- Carries a welding robot's wrist; every gram loads the shoulder. 300 a year.
- Rear, the datum: a hollow shaft's flange, 130 mm across, with six M6 threads on a 118 mm circle: at top and bottom, and 24° either side of each. Wires arrive through its 37 mm bore. The flange is 9 mm thick, and the fixed housing ends 11 mm behind its front face.
- Front: the wrist, 76 mm wide, swings on a cross axis 389 mm ahead.
- On the left, its reducer needs a 66 mm bore and an 80 mm flange seat 46 mm from the centre plane, with eight M3 on 74 mm. On the right is a bearing, 52 x 7 mm, whose retainer needs four M3 on 62 mm, at 45°.
- Also on the right, two M3 hold a cassette for a motor's lead: one 51 mm behind the wrist axis and 5.7 mm below it, one 37 mm behind and 15 mm above. Two more hold wire clips, 196 mm behind the axis, 34 mm above and below it.
- A motor, 40 mm square and 96 mm long, lies across, 210 mm behind the wrist axis. Its adjustable plate seats 41 mm left of centre, on four M4 at 78 x 32 mm. A belt runs outside the left cheek.
- Both sides need covers and access to plugs.
- Peak bending moment: take 412 N m.

Low weight and a hollow, branching shape point to an A356 sand casting round two cores, which is then machined.

The front is a fork with a 78 mm gap, which leaves the wrist 1 mm each side. Its outer faces lie 51 mm from the centre, so each cheek is 12 mm thick and holds reducer or bearing. The body is 94 mm high at the motor, and with their draft the cheeks are 90 mm high at the wrist axis.

Behind the fork the casting is a box. A mouth of 154 x 58 mm on the right takes the motor's rear end and the plugs. On the left, a milled pocket seats the motor plate.

The neck is a tube with a 60 mm bore for the wires, and four flutes outside take away weight. At their deepest about 6 mm of wall remains. Counting only a plain ring of that thickness, the stress is 412,000 / 19,900 = 21 MPa.

A 10 mm deep recess centres the collar on the shaft flange. Each side has seven M4 threads for its cover.

The part in build123d (millimetres):

```python
"""Forearm: x forward, y left, z up.

The origin lies on the shaft's axis, 271 mm behind the datum: the shaft flange's face is at x = 271, and the wrist axis (J5) at x = 660.
"""

import math
from collections import namedtuple
from functools import cache
from types import SimpleNamespace as Sizes
from build123d import *

Holes = namedtuple("Holes", "face spots d depth kind sink fine", defaults=("clear", None, None))  # fine: the pitch, if not the usual one
Seat = namedtuple("Seat", "face steps ramp", defaults=(False,))  # steps: (diameter, depth from the face), widest first; ramp: an O-ring enters the last
Mark = namedtuple("Mark", "face angle floor mouth")  # a notch in a rim, from its floor's radius out into the open


def top(z, x=0, y=0):
    return Plane((x, y, z), (1, 0, 0), (0, 0, 1))  # u, v = x, y


def left(y, x=0, z=0):
    return Plane((x, y, z), (1, 0, 0), (0, 1, 0))  # u, v = x, -z


def right(y, x=0, z=0):
    return Plane((x, y, z), (1, 0, 0), (0, -1, 0))  # u, v = x, z


def front(x, y=0, z=0):
    return Plane((x, y, z), (0, 1, 0), (1, 0, 0))  # u, v = y, z


def back(x, y=0, z=0):
    return Plane((x, y, z), (0, -1, 0), (-1, 0, 0))  # u, v = -y, z


def polar(radius, angle, u=0, v=0):
    return u + radius * math.cos(math.radians(angle)), v + radius * math.sin(math.radians(angle))


def ring(diameter, count, start=0):
    return [polar(diameter / 2, start + 360 * k / count) for k in range(count)]


def grid(width, height, u=0, v=0):
    return [(u + a * width / 2, v + b * height / 2) for a, b in ((1, 1), (-1, 1), (-1, -1), (1, -1))]


def oblong(u0, u1, v0, v1, r):
    return [(u0 + r, v0 + r, r), (u1 - r, v0 + r, r), (u1 - r, v1 - r, r), (u0 + r, v1 - r, r)]


FOREARM_L = 660
DRAFT = 1.5
LEAD_IN, DRILL_POINT = 0.5, 0.3  # a 118 degree point is this part of the drill's diameter long
RAMP_L, RAMP_ANGLE = 2, 30  # leads an O-ring into its bore
RAMP_W = RAMP_L * math.tan(math.radians(RAMP_ANGLE))
MARK_W, MARK_L = 3, 6  # each axis has a pair of notches, into which one gauge blade drops at its zero
PITCH = {3: 0.5, 4: 0.7, 5: 0.8, 6: 1, 8: 1.25, 10: 1.5, 12: 1.75, 14: 2, 16: 2, 20: 1.5}
CLEAR = {3: 3.4, 4: 4.5, 5: 5.5, 6: 6.6, 8: 9, 10: 11, 12: 13.5, 14: 15.5, 16: 18}
WAVE_J5 = Sizes(ratio=80, flange=80, flange_t=5, pcd=74, screw=3, body=66, body_l=7, output=58, face=11, out_pcd=48, out_screw=3,
                generator=38, face_ring=62)
WAVE_SCREWS = 8
NOSE_X = 260
SHAFT_FLANGE = 130
SHAFT_FACE_X = 271
COLLAR_R, COLLAR_X = 70, (NOSE_X + 1, 283)
COLLAR_GRIP = COLLAR_X[1] - SHAFT_FACE_X
COLLAR_SPOTS = [polar(59, side + step) for side in (90, 270) for step in (-24, 0, 24)]
NECK_R, NECK_END, NECK_BORE, SCREW_FACE_R = (50, 42), 392, (60, 44), 53
FLUTE_AT, FLUTE_X = 23, (294, 372)
FOREARM = [(378, -12, 20), (430, -1, 46), (FOREARM_L, 0, 46), (430, 1, 46), (378, 12, 20)]
FOREARM_SIDE, FORK_GAP, FORK_X = 51, 78, 580
FOREARM_ROOM, FOREARM_ROOM_Y = [(402, -12, 12), (436, -16, 24), (555, -21, 18), (555, 21, 18), (436, 16, 24), (402, 12, 12)], (-43, 33)
FOREARM_MOUTH = oblong(408, 562, -29, 29, 14)
COVER_BOSS_R = 6
COVER_SPOTS = [(367, 0), (430, 38), (525, 38), (620, 38), (620, -38), (525, -38), (430, -38)]
BELT_WINDOW = oblong(510, 562, -29, 29, 12)
BELT_PITCH = 3
BELT_TEETH = 170
PULLEY_TEETH = 30
BELT_SPAN = BELT_PITCH * (BELT_TEETH - PULLEY_TEETH) / 2
J5_MOTOR_X, J5_MOTOR_Y, J5_SEAT_Y = FOREARM_L - BELT_SPAN, 41, 46
MOTOR_PLATE_SPOTS = grid(78, 32)
MOTOR_POCKET = oblong(J5_MOTOR_X - 50, J5_MOTOR_X + 50, -29, 29, 10)
MOTOR_WINDOW = oblong(J5_MOTOR_X - 30, J5_MOTOR_X + 30, -23, 23, 6)
J5_BEARING = (40, 52, 7)
J5_CASE_SPOTS = ring(WAVE_J5.pcd, WAVE_SCREWS)  # clear of the belt
WIRE_CLIP_SPOTS = [(464, -34), (464, 34)]  # before the plugs of the J5 and J6 motors
LEAD_DRUM_D = 44
LEAD_D = 5.4
CURL_R = 19
LEAD_R = (LEAD_DRUM_D + LEAD_D) / 2
CURL_U = -57
CURL_AT = (CURL_U, CURL_R - LEAD_R)
U_END = -112
CASSETTE_FLANK = [(U_END, 0, 34.5), (-51, -31.5, 3), (COVER_SPOTS[4][0] - FOREARM_L, COVER_SPOTS[4][1], -7.5), (-29, -31, 3)]  # round a boss of the cover
CASSETTE = [(-150, 0, 6), *CASSETTE_FLANK, (0, 0, 33), *[(u, -v, r) for u, v, r in CASSETTE_FLANK[::-1]]]
CASSETTE_SPOTS = {"cheek": [(CURL_U + 6, CURL_AT[1]), (-37, 15)], "tray": [CASSETTE[0][:2]]}  # by what their screws go into
FOREARM_MARKS = [Mark(back(COLLAR_X[0]), 0, COLLAR_R - 2, COLLAR_R + 3), Mark(right(-FOREARM_SIDE, FOREARM_L), 0, 43.5, 49)]
RETAINER_PCD = 62
FOREARM_SEATS = {
    "shaft": Seat(back(COLLAR_X[0]), [(SHAFT_FLANGE, SHAFT_FACE_X - COLLAR_X[0])]),
    "J5 reducer": Seat(left(FOREARM_SIDE, FOREARM_L), [(WAVE_J5.flange + 1, FOREARM_SIDE - J5_SEAT_Y), (WAVE_J5.body, FOREARM_SIDE - FORK_GAP / 2)]),
    "J5 bearing": Seat(right(-FOREARM_SIDE, FOREARM_L), [(J5_BEARING[1], J5_BEARING[2]), (48, FOREARM_SIDE - FORK_GAP / 2)]),
}
FOREARM_HOLES = {
    "shaft": Holes(back(SHAFT_FACE_X), COLLAR_SPOTS, CLEAR[6], COLLAR_GRIP + 1),
    "left cover": Holes(left(FOREARM_SIDE), COVER_SPOTS, 4, 7, "tap"),
    "right cover": Holes(right(-FOREARM_SIDE), COVER_SPOTS, 4, 7, "tap"),
    "J5 reducer": Holes(left(J5_SEAT_Y, FOREARM_L), J5_CASE_SPOTS, 3, J5_SEAT_Y - FORK_GAP / 2, "tap through"),
    "motor plate": Holes(left(J5_MOTOR_Y, J5_MOTOR_X), MOTOR_PLATE_SPOTS, 4, J5_MOTOR_Y - FOREARM_ROOM_Y[1], "tap through"),
    "retainer": Holes(right(-FOREARM_SIDE, FOREARM_L), ring(RETAINER_PCD, 4, 45), 3, 7, "tap"),
    "clip": Holes(right(-FOREARM_SIDE), WIRE_CLIP_SPOTS, 3, 7, "tap"),
    "cassette": Holes(right(-FOREARM_SIDE, FOREARM_L), CASSETTE_SPOTS["cheek"], 3, 7.5, "tap"),
}
DOWN = (Align.CENTER, Align.CENTER, Align.MAX)
CUT = Mode.SUBTRACT


def sketch(outline, plane=Plane.XY):
    """The face inside an outline: arcs on its circles, and tangents between them."""
    normals = []
    for (u0, v0, r0), (u1, v1, r1) in zip(outline, outline[1:] + outline[:1]):
        normals.append(math.degrees(math.atan2(v1 - v0, u1 - u0) - math.acos((r0 - r1) / math.hypot(u1 - u0, v1 - v0))))
    with BuildSketch(plane) as face:
        with BuildLine():
            for k, (u, v, r) in enumerate(outline):
                come, go, (u1, v1, r1) = normals[k - 1], normals[k], outline[(k + 1) % len(outline)]
                turn = (go - come) % 360 - (360 if r < 0 else 0)
                ThreePointArc(polar(r, come, u, v), polar(r, come + turn / 2, u, v), polar(r, go, u, v))
                Line(polar(r, go, u, v), polar(r1, go, u1, v1))
        make_face()
    return face.sketch


def prism(plane, outline, height, draft=0, edge=0):
    """An outline (or one circle) drawn out from its plane, with draft and a rounded far edge."""
    way = plane.z_dir * math.copysign(1, height)
    with BuildPart() as body:
        if len(outline) == 1:
            u, v, r = outline[0]
            add(turned([(0, 0), (r, 0), (r - abs(height) * math.tan(math.radians(draft)), height), (0, height)], plane * Pos(u, v)))
        else:
            face = sketch(outline, plane).face()
            extrude(face if face.normal_at().dot(way) > 0 else -face, abs(height), taper=draft)
        if edge:
            fillet(body.faces().sort_by(Axis(plane.origin, way))[-1].edges(), edge)
    return body.part


def slab(outline, y0, y1, parting=0, edge=0):
    """A cast body between two sides, with draft both ways from the parting."""
    with BuildPart() as body:
        for y in (y0, y1):
            add(prism(right(parting), outline, parting - y, DRAFT, edge))
    return body.part


def turned(profile, place=Plane.XY, arc=360):
    """A body of revolution about the place's z. A profile point is (radius, z), or (radius, z, c): chamfered by c, or rounded if c is negative."""
    with BuildPart() as body:
        with BuildSketch(Plane.XZ) as half:
            Polygon(*[point[:2] for point in profile], align=None)
            for r, z, c in (point for point in profile if len(point) == 3):
                corner = half.vertices().sort_by_distance((r, z))[0]
                chamfer(corner, c) if c > 0 else fillet(corner, -c)
        revolve(axis=Axis.Z, revolution_arc=arc)
    return place * body.part


def pitch(holes):
    return holes.fine or PITCH.get(holes.d, 0)


def tap_drill(holes):
    return round(holes.d - pitch(holes) + 0.01, 1)


def drilled_depth(holes):
    """How deep the drill's full diameter goes under a blind thread or a reamed hole."""
    return holes.depth + {"tap": 2 * pitch(holes), "ream": 1}.get(holes.kind, 0)


def drill(*groups):
    """Cuts groups of holes in the part that is being built."""
    for holes in groups:
        with Locations([holes.face * Pos(u, v) for u, v in holes.spots]):
            Cylinder(holes.d / 2, holes.depth, align=DOWN, mode=CUT)
            if holes.kind == "tap":
                Cylinder(tap_drill(holes) / 2, drilled_depth(holes), align=DOWN, mode=CUT)
            if holes.kind == "blind":
                with Locations((0, 0, -holes.depth)):
                    Cone(0, holes.d / 2, DRILL_POINT * holes.d, align=DOWN, mode=CUT)
            if holes.sink:
                Cylinder(holes.sink[0] / 2, holes.sink[1], align=DOWN, mode=CUT)


def bore(*seats):
    """Cuts stepped seats, each step with its lead-in, in the part that is being built."""
    for seat in seats:
        profile, mouth = [(0, 0)], 0
        for d, depth in seat.steps:
            wide, long = (RAMP_W, RAMP_L) if seat.ramp and d == seat.steps[-1][0] else (LEAD_IN, LEAD_IN)
            profile += [(d / 2 + wide, -mouth), (d / 2, -mouth - long), (d / 2, -depth)]
            mouth = depth
        add(turned(profile + [(0, -mouth)], seat.face), mode=CUT)


def mark_line(mark):
    """The middle of a notch, from its mouth to the centre of its round floor."""
    return [polar(r, mark.angle) for r in (mark.mouth, mark.floor + math.copysign(MARK_W / 2, mark.mouth - mark.floor))]


def notch(*marks):
    """Cuts zero marks in the part that is being built."""
    for mark in marks:
        add(prism(mark.face, [(u, v, MARK_W / 2) for u, v in mark_line(mark)], -MARK_L), mode=CUT)


@cache
def forearm_body():
    with BuildPart() as flute:
        add(prism(front(FLUTE_X[0]), oblong(FLUTE_AT, 70, FLUTE_AT, 70, 9), FLUTE_X[1] - FLUTE_X[0]))
        fillet(flute.faces().filter_by(Axis.X).edges(), 8)
    with BuildPart() as body:
        add(turned([(0, COLLAR_X[0]), (COLLAR_R, COLLAR_X[0]), (COLLAR_R, COLLAR_X[1], -4), (SCREW_FACE_R, COLLAR_X[1]), (SCREW_FACE_R, COLLAR_X[1] + 3),
                    (NECK_R[0], COLLAR_X[1] + 3, -2.5), (NECK_R[1], NECK_END - 14), (30, NECK_END + 10), (0, NECK_END + 10)], front(0) * Rot(0, 0, 90)))
        for quarter in range(4):
            add(flute.part.rotate(Axis.X, 90 * quarter), mode=CUT)
        add(slab(FOREARM, -FOREARM_SIDE, FOREARM_SIDE))
    return body.part


def fork_gap():
    return prism(top(-70), oblong(FORK_X, FOREARM_L + 80, -FORK_GAP / 2, FORK_GAP / 2, 8), 140)


@cache
def forearm_room():
    with BuildPart() as room:
        add(prism(right(FOREARM_ROOM_Y[1]), FOREARM_ROOM, FOREARM_ROOM_Y[1] - FOREARM_ROOM_Y[0]))
        fillet(room.faces().filter_by(Axis.Y).edges(), 4)
        for u, v in COVER_SPOTS:
            add(prism(right(-FOREARM_SIDE), [(u, v, COVER_BOSS_R)], -15, edge=3), mode=CUT)
        add(turned([(0, COLLAR_X[0]), (NECK_BORE[0] / 2, COLLAR_X[0]), (NECK_BORE[0] / 2, NECK_END - 14), (NECK_BORE[1] / 2, NECK_END - 4),
                    (NECK_BORE[1] / 2, NECK_END + 20), (0, NECK_END + 20)], front(0)))
        add(prism(right(0), FOREARM_MOUTH, FOREARM_SIDE + 4))
        add(prism(right(0), MOTOR_WINDOW, -FOREARM_SIDE - 4))
        add(prism(right(0), BELT_WINDOW, -FOREARM_SIDE - 4))
    return room.part


with BuildPart() as forearm:
    add(forearm_body())
    add([forearm_room(), fork_gap()], mode=CUT)
    add(prism(right(FOREARM_SIDE), MOTOR_POCKET, FOREARM_SIDE - J5_MOTOR_Y), mode=CUT)
    bore(*FOREARM_SEATS.values())
    drill(*FOREARM_HOLES.values())
    notch(*FOREARM_MARKS)

result = forearm.part
```
